Two spinning disc brushes throw water outward under a cleaning robot. Something must hang round them and keep the spray in.

- The brushes are 254 mm across and hang under a 3 mm steel plate. The plate's outline is two lobes of 138 mm radius, centres 255 mm apart, joined by hollows of 88 mm radius.
- New bristle tips lie 69 mm below the plate's top. Bristles wear by about 10 mm before they are changed.
- A castor wheel sweeps a circle of 86 mm radius. Its centre lies 213 mm ahead of the line through the lobes' centres, and 45 mm to one side of the middle.
- On the plate's top, the outer 15 mm are free.
- Water, detergent, knocks from thresholds.
- 1,200 a year.

It must bend at a threshold and live in detergent, so it is EPDM rubber. One compression-moulded piece follows the plate's whole outline and has no joint to leak.

The wall is 3 mm thick. The castor sets that: its centre is 228 mm from the nearer lobe's, which leaves about 1.5 mm between its sweep and the rubber. A much thicker wall would rub.

The wall reaches 57 mm below the plate's top, so it ends 12 mm above the floor when the bristles are new. They can wear by their 10 mm before it drags. Between bristles and rubber there are 11 mm, room for bristles that splay.

At the top a 3 mm lip turns in over the plate by 9 mm. The skirt hangs on the plate by this lip, and the lip is also the bonding face. The plate's edge locates it, so it needs no screws.

CAD program (CadQuery, mm):

```python
"""Skirt."""

import math
import cadquery as cq

DECK_R = 138
DECK_WAIST_R = 88
DISC_PITCH = 255


def deck_outline(r, z0, z1):
    """Two lobes of radius r; the castor swivels in the waist between them."""
    lobe_x = DISC_PITCH / 2
    reach = DECK_WAIST_R + DECK_R  # lobe centre to waist arc centre
    waist_y = math.sqrt(reach**2 - lobe_x**2)
    # the lobe and waist arcs are tangent at (x, y)
    x = lobe_x * (1 - r / reach)
    y = waist_y * r / reach
    neck = waist_y - (reach - r)
    return (
        cq.Workplane("XY")
        .workplane(offset=z0)
        .moveTo(x, y)
        .threePointArc((lobe_x + r, 0), (x, -y))
        .threePointArc((0, -neck), (-x, -y))
        .threePointArc((-lobe_x - r, 0), (-x, y))
        .threePointArc((0, neck), (x, y))
        .close()
        .extrude(z1 - z0)
    )


skirt = (
    deck_outline(DECK_R + 3, -57, 3)
    .cut(deck_outline(DECK_R, -57, 0))
    .cut(deck_outline(DECK_R - 9, 0, 3))
)

result = skirt
```
